- Front door and operating panel of a control cabinet, 500 x 600 mm. Positions are from the door's middle, seen from outside.
- The cabinet has a raised rim around its opening, 13.5 mm proud of its front face. The door carries foam 7 mm thick, which should be squeezed by about 30% on that rim. The door's edge stays 2 mm off the cabinet's face.
- Two hinges on the right edge, 200 mm above and below the middle.
- Cam lock at -182, -17: hole 22.5 mm with flats 20.1 mm apart.
- Touchscreen at 0, 105: cut-out 257 x 187 mm.
- Eight 22 mm operators at x ±50 and ±150, z -117 and -197: holes 22.5 mm with a key notch at the top, 3.2 mm wide, 24.1 mm overall.
- Earth stud M6 x 16, welded to the inside at 150, -245, for the lead from the cabinet.
- Pushed by gloved hands; foundry dust.
- 60 a year.

A flat sheet with this many openings would flex under every push of a button, so the door is a shallow tray. It is 1.5 mm DC01, cut by laser and folded back on all four edges.

The seal sets the depth. With 18 mm edges and a 2 mm gap, the inside of the sheet lies 18.5 mm from the cabinet's face. The rim takes 13.5 of that, and the foam is left with 5 mm: 29% squeeze. The folded edges also hide rim and foam from falling dust.

The folds stop 4.5 mm short of each corner, so that they do not collide in bending.

All openings are cut in the flat, in one set-up. The key notches stop the operators from turning, and the flats do the same for the lock. Hinges are welded to the right-hand edge, and the earth stud to the inside, before powder coating. The stud is masked, so that its lug sits on bare metal.

The part in OpenSCAD (millimetres):

```openscad
// Door. Its outer face lies on z = 0, with x to the right and y up: heights that the brief calls z are y here.

$fn = 96;

CAB_W = 500;
CAB_H = 600;
SHEET = 1.5;
DOOR_D = 18;
CORNER = 4.5;
SCREEN_CUT = [257, 187];
SCREEN_Z = 105;
// IEC 60947-5-1 panel holes with their key notch
BUTTON_PITCH = 100;
BUTTON_ROWS = [-117, -197];
BUTTON_HOLE = 22.5;
BUTTON_NOTCH = [3.2, 24.1];
LOCK_AT = [-182, -17];
LOCK_FLATS = 20.1;
eps = 0.01;

BUTTONS = [for (z = BUTTON_ROWS, k = [0:3]) [(k - 1.5) * BUTTON_PITCH, z]];

// One face of the bent sheet, filled down to low; r is the bend radius on that face.
module bend_outline(across, r, low) {
    x = across / 2 - 2 * SHEET;
    hull() {
        for (side = [-1, 1])
            translate([side * x, -2 * SHEET]) circle(r);
        translate([-x - r, low]) square([2 * (x + r), 1]);
    }
}

// Sheet with both edges bent down, inside radius one thickness, wide along the bends.
module folded(across, wide) {
    linear_extrude(height = wide, center = true)
        difference() {
            bend_outline(across, 2 * SHEET, -DOOR_D);
            bend_outline(across, SHEET, -DOOR_D - eps);
        }
}

module through_sheet() {
    translate([0, 0, -SHEET - eps])
        linear_extrude(height = SHEET + 2 * eps) children();
}

module keyed_hole() {
    wide = BUTTON_NOTCH[0];
    over_all = BUTTON_NOTCH[1];
    circle(d = BUTTON_HOLE);
    translate([-wide / 2, 0]) square([wide, over_all - BUTTON_HOLE / 2]);
}

module flatted(d, across) {
    intersection() {
        circle(d = d);
        square([across, 2 * d], center = true);
    }
}

difference() {
    union() {
        rotate([90, 0, 0]) folded(CAB_W, CAB_H - 2 * CORNER);
        rotate([90, 0, 90]) folded(CAB_H, CAB_W - 2 * CORNER);
    }
    through_sheet() {
        translate([0, SCREEN_Z]) square(SCREEN_CUT, center = true);
        for (at = BUTTONS)
            translate(at) keyed_hole();
        translate(LOCK_AT) flatted(BUTTON_HOLE, LOCK_FLATS);
    }
}
```
